A kit car's battery lies in an open cradle and needs something over it that a pupil can remove by hand. The same piece props up the edge of the receiver board. Datum: the axis of an upright hexagon stem just ahead of the battery, and the battery's top.

- Stem: 6.2 mm over flats, 6.4 over beads, ending 5.4 mm above the battery's top.
- Battery: from 3.5 to 52.8 mm behind the stem.
- Board: its underside 6.8 mm above the battery's top, its rear edge 5.75 mm ahead of the stem. One 2.2 mm tapping screw, 30 mm ahead of the stem, holds it down.
- A cross beam ends 63 mm behind the stem. Past it, pupils want a hexagon rod end for one 6.2 mm thick kit piece.
- Pushing in a plug presses the board's rest with 15 N.

Volume: 20,000 a year.

The gap between battery and board is 6.8 mm, exactly the kit's hexagon rod over its ribs. A rod with its ribs upright therefore touches both, and no further pads are needed. It runs from 12.5 mm ahead of the stem to 70 mm behind it, which leaves 7 mm past the beam for the pupils' piece.

Round the stem is an eye, 9.7 mm across and 6.3 mm thick. Its twelve-point socket is open only downward, 5.15 mm deep, with 1.15 mm of roof. The stem ends against that roof, and the eye stays 0.25 mm below the board.

The rail must rise 5.15 mm to leave the stem, and 6.75 mm of its front end lies under the screwed-down board. With a plain screw head, a pupil would need a screwdriver to take it off. The board's designer is therefore asked for a ribbed knob moulded over the screw's head, 8 mm across and 10 mm high, so that it stands above the board's 6 mm sockets. A screwdriver in a slot across the knob forms the thread once. The screw is then eased and from there on done up with fingers only, so that fingers can undo it and the board lifts off first. The screw must have this knob before the rail is made: until then, a pupil can't take the rail off by hand.

The plug's 15 N acts about 7 mm ahead of the eye: 105 N mm over 18 mm³, 6 MPa in ABS.

It is injection moulded and parted along the ribs. Small cross holes lie in the pull, and one side core forms the socket.

CAD program (CadQuery, mm):

```python
"""Top rail. x runs rearward from the stem's axis, y upward from 3.4 mm above the battery's top."""

import math
import cadquery as cq

FLATS = 6.2  # across a shaft's flats, and a beam's thickness
PUSH_PLAY = 0.08  # a hole is this much larger than its shaft: only the beads grip
BEAD_H, BEAD_W, BEAD_AT = 0.1, 0.25, 1.15  # four crush beads make a push fit 0.12 tight: about 35 N in a beam, 20 N in an eye
STAR_CORNER, SHAFT_CORNER = 0.7, 0.3  # the hole's points are rounded, the shaft's edges broken
RIB_TIP = 3.4  # from a shaft's axis
RIB_T = 2.2
LEAD_IN = 0.6
SMALL_HOLE, SMALL_PITCH = 1.6, 2.5
EYE_R = 4.85
RAIL_SOCKET_TOP = 2
RAIL_FRONT, RAIL_REAR = -12.5, 70  # its front end carries the board's edge


def slope(angle):
    return math.tan(math.radians(angle))


def star(top, depth):
    """The twelve-point hole."""
    hexagon = (
        cq.Workplane("XZ", origin=(0, top, 0))
        .polygon(6, FLATS + PUSH_PLAY, circumscribed=True)
        .extrude(depth)
        .edges("|Y")
        .fillet(STAR_CORNER)
    )
    return hexagon.union(hexagon.rotate((0, 0, 0), (0, 1, 0), 30))


def shaft_section():
    """A hexagon with four grooves: ribs along x, flats with two crush beads each toward y."""
    corner, top, edge = FLATS / math.sqrt(3), FLATS / 2, FLATS / 2 * slope(30)
    quarter = [(RIB_TIP, (corner - RIB_TIP) / slope(30)), (corner - RIB_T / 2 * slope(30), RIB_T / 2), (edge + 0.1, RIB_T / 2)]
    quarter += [(edge, top - SHAFT_CORNER), (edge - SHAFT_CORNER, top)]
    quarter += [(BEAD_AT + BEAD_W / 2, top), (BEAD_AT, top + BEAD_H), (BEAD_AT - BEAD_W / 2, top)]
    half = quarter + [(-x, y) for x, y in quarter[::-1]]
    return half + [(-x, -y) for x, y in half]


def shaft(start, end, tips=(False, True)):
    """A length of kit shaft along x, flats toward z, with a lead-in at each free tip."""
    rows = [(start, 0.85), (start + LEAD_IN, 1)] if tips[0] else [(start, 1)]
    rows += [(end - LEAD_IN, 1), (end, 0.85)] if tips[1] else [(end, 1)]
    sections = [
        cq.Wire.makePolygon([cq.Vector(x, size * y, size * z) for y, z in shaft_section()], close=True)
        for x, size in rows
    ]
    return cq.Workplane(obj=cq.Solid.makeLoft(sections, True))


def row(first, last, pitch=SMALL_PITCH):
    """Places along x, from first toward last."""
    step = math.copysign(pitch, last - first)
    return [(first + k * step, 0) for k in range(int(abs(last - first) / pitch + 1e-6) + 1)]


eye = (
    cq.Workplane("XY")
    .rect(2 * EYE_R + 1, FLATS + 0.1)
    .extrude(EYE_R, both=True, taper=0.6)
    .intersect(cq.Workplane("XZ").cylinder(2 * FLATS, EYE_R))
)
small_holes = (
    cq.Workplane("XY")
    .workplane(offset=-EYE_R)
    .pushPoints(row(RAIL_REAR - 2, EYE_R + 1) + row(RAIL_FRONT + 2, -EYE_R - 1))
    .circle(SMALL_HOLE / 2)
    .extrude(2 * EYE_R)
)
rail = (
    eye.union(shaft(EYE_R - 1.2, RAIL_REAR))
    .union(shaft(RAIL_FRONT, 1.2 - EYE_R, (True, False)))
    .cut(small_holes)
    .cut(star(RAIL_SOCKET_TOP, FLATS))
)

result = rail
```
